- Outer skin of the touch strip on a robot hand's thumb. It touches the object and passes the pressure, 0 to 200 kPa, to two sensing places below.
- Datum: middle of the strip's lower edge; x across, y along, in mm.
- It is bonded to a 0.1 film, 13 wide and 23 long. Printed tracks on it are 0.03 thick, and the sensing layer on top adds 0.1. The tracks leave over the lower edge on a tail.
- The sensing places, 5 wide and 6 long, are centred at y 4.8 and 15.8. Below each the base has three ridges across the strip at 2 mm pitch. The layer must be able to bend down between them.
- Two pegs of 1 mm diameter stand 0.5 above the film at x -5.1, y 5.5 and 17.5.
- It should grip, feel soft and have no edge that catches. 400 a year.

The cap has to press the sensing layer exactly where the base doesn't support it. Over each place I mould a hollow 5.6 x 7 x 0.5 mm with two ridges, which stand over the gaps between the three below. Under load the layer is bent into a wave.

A shallow recess of 0.13 mm makes room for tracks and sensing layer, so the rim, 0.9 mm wide, lies flat on the film for the bond. The recess is open at the lower edge, where the tracks leave. Beside the hollows its roof holds the layer's tabs down on the tracks.

The outside is an arc, 0.9 mm high at the edges and 1.7 in the middle. That leaves about 1 mm of silicone over the ridges, soft but not quickly worn through. The outer edge and the four corners are rounded to 0.8 mm, because square ends, up to 1.7 mm high, would catch. The round stays clear of recess, hollows and peg holes.

Holes of 1.1 mm take the pegs and line up the ridges. They are on the pegs' flank only: a second pair on the other flank would let the cap go on end for end, with the ridges 2.4 mm off their places. Silicone grips well, and the moulding strips from a two-part tool without draft.

The model, in OpenSCAD:

```openscad
// Thumb sensor cap.

$fn = 96;

STRIP_W = 13;
FILM_T = 0.1;
FIRST_CELL = 4.8;
TRACK_T = 0.03;
// two pegs on the base locate film and cap
REGISTER_D = 1;
REGISTER_H = 0.6;
REGISTER_X = 5.1;
REGISTER_INSET = 5.5;
REGISTER_PLAY = 0.1;
// bump sizes
UNIT_W = 5.6;
UNIT_L = 7;
BUMP_H = 0.5;
BUMP_PITCH = 2;
BUMP_FOOT = 1;
BUMP_TOP = 0.5;
COVER_EDGE = 0.9;
COVER_CROWN = 1.7;
COVER_RIM = 0.9;
COVER_ROUND = 0.8;  // on the outer edge and corners, so that nothing catches

cells = 2;
pitch = 11;
length = 23;

half = STRIP_W / 2;
rise = COVER_CROWN - COVER_EDGE;
crown_r = (half * half + rise * rise) / (2 * rise);
eps = 0.01;

// The hollow over one cell, with trapezoid bumps across it.
module unit_room(bumps) {
    rotate([90, 0, 90])
        linear_extrude(UNIT_W, center = true)
            difference() {
                translate([-UNIT_L / 2, -eps]) square([UNIT_L, BUMP_H + eps]);
                for (k = [0 : bumps - 1])
                    translate([(k - (bumps - 1) / 2) * BUMP_PITCH, 0])
                        polygon([
                            [-BUMP_TOP / 2, -eps], [BUMP_TOP / 2, -eps],
                            [BUMP_TOP / 2, 0], [BUMP_FOOT / 2, BUMP_H],
                            [-BUMP_FOOT / 2, BUMP_H], [-BUMP_TOP / 2, 0]
                        ]);
            }
}

// Cross-section inside the rounding, carried on below the film.
module core_profile() {
    intersection() {
        translate([0, COVER_CROWN - crown_r])
            circle(crown_r - COVER_ROUND, $fn = 360);
        translate([-half + COVER_ROUND, -COVER_ROUND])
            square([STRIP_W - 2 * COVER_ROUND, COVER_CROWN + COVER_ROUND]);
    }
}

// Crowned cover, rounded on all but the edges on the film.
module cover() {
    intersection() {
        hull()
            for (k = [0 : 24]) {
                a = k * 90 / 24;
                inset = COVER_ROUND * (1 - cos(a));
                translate([0, length - inset, 0])
                    rotate([90, 0, 0])
                        linear_extrude(length - 2 * inset)
                            offset(r = COVER_ROUND * sin(a)) core_profile();
            }
        translate([-half - 1, -1, 0])
            cube([STRIP_W + 2, length + 2, COVER_CROWN + 1]);
    }
}

difference() {
    cover();

    // film recess, open at the tail end
    translate([-half + COVER_RIM, -1, -eps])
        cube([STRIP_W - 2 * COVER_RIM, length - COVER_RIM + 1, TRACK_T + FILM_T + eps]);

    for (k = [0 : cells - 1])
        translate([0, FIRST_CELL + k * pitch, TRACK_T + FILM_T])
            unit_room(2);

    // on one flank only, so that the cap can't go on end for end
    for (y = [REGISTER_INSET, length - REGISTER_INSET])
        translate([-REGISTER_X, y, -eps])
            cylinder(d = REGISTER_D + REGISTER_PLAY, h = REGISTER_H + eps);
}
```
